- Edge bar for the back of a bench cabinet, a 555 mm cube. One piece serves as either post, top or bottom, and holds the two panels that meet there.
- It spans 505 mm between moulded corner blocks. Each block's leg enters 24 mm and is 22.08 mm square over its crush ribs.
- From the bar's outer faces, each 5 mm panel has its edge at 28 mm and may grow 0.6 mm towards the bar. Walls and roof lie 3.5 to 8.5 mm deep, with a 2 mm sealant bead outside. The floor lies 1.5 to 6.5 mm deep, bead inside.
- Crossing bars' 10 mm panel lips meet this bar in 45° mitres.
- Load: 50 N across it (200 N on four floor edges), or at most 200 N along a post (800 N, the full load of shelves and floor, on four).
- -20 to 70 °C; wiped with water and detergent.
- 4,000 a year.

Two panels meet at a right angle along this bar, so it is a 25 mm square tube with a pair of 10 mm fins on each of two sides. The section is symmetrical about its diagonal, so the bar can go in either end first.

I extrude it in 6063 aluminium. 4,000 bars take 2 km of profile a year, enough to justify a die. The bar is sawn to 505 mm, its fins are mitred at 45°, and it is anodised for wiping.

Each groove is 7 mm wide: 5 mm of panel and 2 mm of sealant. It therefore takes a panel lying on either fin. Its 10 mm depth leaves 3 mm of room for growth and a 7 mm lap.

The 1.5 mm wall leaves a 22 mm bore, which squeezes the legs' ribs by 0.08 mm. Strength does not set it: 50 N x 505 mm / 8 = 3,160 N·mm, and over the 1,040 mm³ of the tube alone that is 3.0 MPa. Fins and tube share the same wall, which suits extrusion.

The part in OpenSCAD (millimetres):

```openscad
// Rear bar.

$fn = 96;

SIZE = 555;  // the body is a cube
TUBE = 25;
WALL = 1.5;
FIN = 10;  // height of the fins that hold a pane
GROOVE = 7;
GROOVE_BACK = GROOVE + 2 * WALL;
EDGE_R = 1;
TIP_R = 0.5;
BAR_L = SIZE - 2 * TUBE;
eps = 0.01;

// The tube's bore, with rounded corners.
module bore() {
    translate([WALL, WALL])
        offset(r = TIP_R) offset(delta = -TIP_R)
            square(TUBE - 2 * WALL);
}

// A tube with a pair of fins for each pane, flush with its outer faces.
module bar_section() {
    difference() {
        // round both the outer and the inner corners
        offset(r = TIP_R) offset(r = -2 * TIP_R) offset(delta = TIP_R)
            union() {
                square(TUBE);
                for (y = [0, WALL + GROOVE])
                    translate([TUBE - eps, y]) square([FIN + eps, WALL]);
                for (x = [0, WALL + GROOVE])
                    translate([x, TUBE - eps]) square([WALL, FIN + eps]);
            }

        // larger radius on the outer edge
        difference() {
            translate([-eps, -eps]) square(EDGE_R + eps);
            translate([EDGE_R, EDGE_R]) circle(EDGE_R);
        }

        bore();
    }
}

// Mitres both ends of the pair of fins that point along x.
module fin_mitres() {
    translate([0, GROOVE_BACK + TIP_R, 0])
        rotate([90, 0, 0])
            linear_extrude(GROOVE_BACK + TIP_R + eps)
                for (end = [0, 1])
                    mirror([0, end])
                        polygon([
                            [TUBE - eps, BAR_L / 2 + eps],
                            [TUBE + FIN + eps, BAR_L / 2 - FIN - eps],
                            [TUBE + FIN + eps, BAR_L / 2 + eps]
                        ]);
}

difference() {
    linear_extrude(BAR_L, center = true) bar_section();
    fin_mitres();
    mirror([1, -1, 0]) fin_mitres();
}
```
